A small sliding valve decides which way a diaphragm pump's main air valve is thrown. It runs on a lapped steel face with three 2.5 mm ports in line at 8.5 mm pitch. The middle one is the vent. At each end of travel the block must join one outer port to the vent and leave the other open to the surrounding supply air; at the middle it must shut both outer ports.

Two pins move it, with their axis 10.2 mm above the face. With the block central, each has a neck 5 mm across from 12.2 to 15.2 mm from the middle, and inside that a knob 8 mm across and 2 mm long. The block is dropped over them from above. The cavity's walls, 22 mm either side of the middle, must stop it after 7 mm each way.

Screw heads 4 mm high stand on the face, 6 mm and more from the centreline. The cover leaves 19.6 mm of height. Supply reaches 8.4 bar, and each pin pulls with up to 42 N. The air is dry, with grease only at assembly. Yearly need: 5,000.

Pressure can do the sealing here, so the block is an upturned cup. Supply air presses it down with at most 0.84 × 215 = 181 N, or about 1.2 MPa on its rim, and it wears in. Acetal slides well on lapped steel with little grease. It is injection moulded, parted and gated at the back, so the sliding face has no flash or scar.

The cup's end walls are 2.9 mm wide at the face. At mid-travel they overlap the 2.5 mm ports by 0.2 mm a side, so supply can't reach the vent. Side walls and roof are 3 mm, for even cooling.

At each end is a boxed fork whose slot is open below, so the block drops over both necks. The slot ends 0.7 mm above the neck, and the pins therefore can't lift the block off its face.

The forks start 6.2 mm above the face and pass over the 4 mm screw heads. The block is 30 mm long, which leaves exactly 7 mm to each wall. Its height of 19 mm clears the cover by 0.6 mm.

The model, in CadQuery:

```python
"""Pilot block."""

import math

import cadquery as cq

DRAFT = 0.5
RIB = 3
FLOOR_Z = 26
VALVE_PLATE_T = 4.8
VALVE_Z = 41
PILOT_PORTS = (8.5, 2.5, 5)
LAP = 0.2
NECK_D = 5
KNOB_L = 2
NECK_L = 3
LASH = 0.2
PIN_TIP = 10.2
PORT_FACE_Z = FLOOR_Z + VALVE_PLATE_T
SLIDER_H = 19
ports = PILOT_PORTS
tip = PIN_TIP

pitch, width, length = ports
neck, land, axis_z = tip + KNOB_L, width + 2 * LAP, VALVE_Z - PORT_FACE_Z

x_in = pitch - land / 2 + 0.5
x_out = neck + NECK_L - LASH
x_mid = (x_in + x_out) / 2
cup = (
    cq.Workplane("XY", origin=(0, 0, SLIDER_H))
    .pushPoints([(-x_mid, 0), (x_mid, 0)])
    .rect(x_out - x_in, 14.4)
    .extrude(axis_z - 4 - SLIDER_H, taper=DRAFT)
)

cavity = (
    cq.Workplane("XY")
    .rect(2 * (neck + LASH) + 0.2, 9.8)
    .extrude(SLIDER_H - RIB, taper=DRAFT)
)
cup = cup.cut(cavity)

slot_w = NECK_D + 0.8
slot_h = axis_z + NECK_D / 2 + 0.7
slot_top = slot_w / 2 - slot_h / math.tan(math.radians(89))
neck_slot = (
    cq.Workplane("YZ")
    .polyline([
        (-slot_w / 2, 0),
        (slot_w / 2, 0),
        (slot_top, slot_h),
        (-slot_top, slot_h),
    ])
    .close()
    .extrude(2 * neck, both=True)
)
cup = cup.cut(neck_slot)

outer = cq.Sketch().rect(2 * pitch + land, length + 2 * RIB).vertices().fillet(2).reset()
cup = cup.union(cq.Workplane("XY").placeSketch(outer).extrude(SLIDER_H, taper=-DRAFT))

inner = cq.Sketch().rect(2 * pitch - land, length).vertices().fillet(1).reset()
cup = cup.cut(cq.Workplane("XY").placeSketch(inner).extrude(SLIDER_H - RIB, taper=DRAFT))

result = cup
```
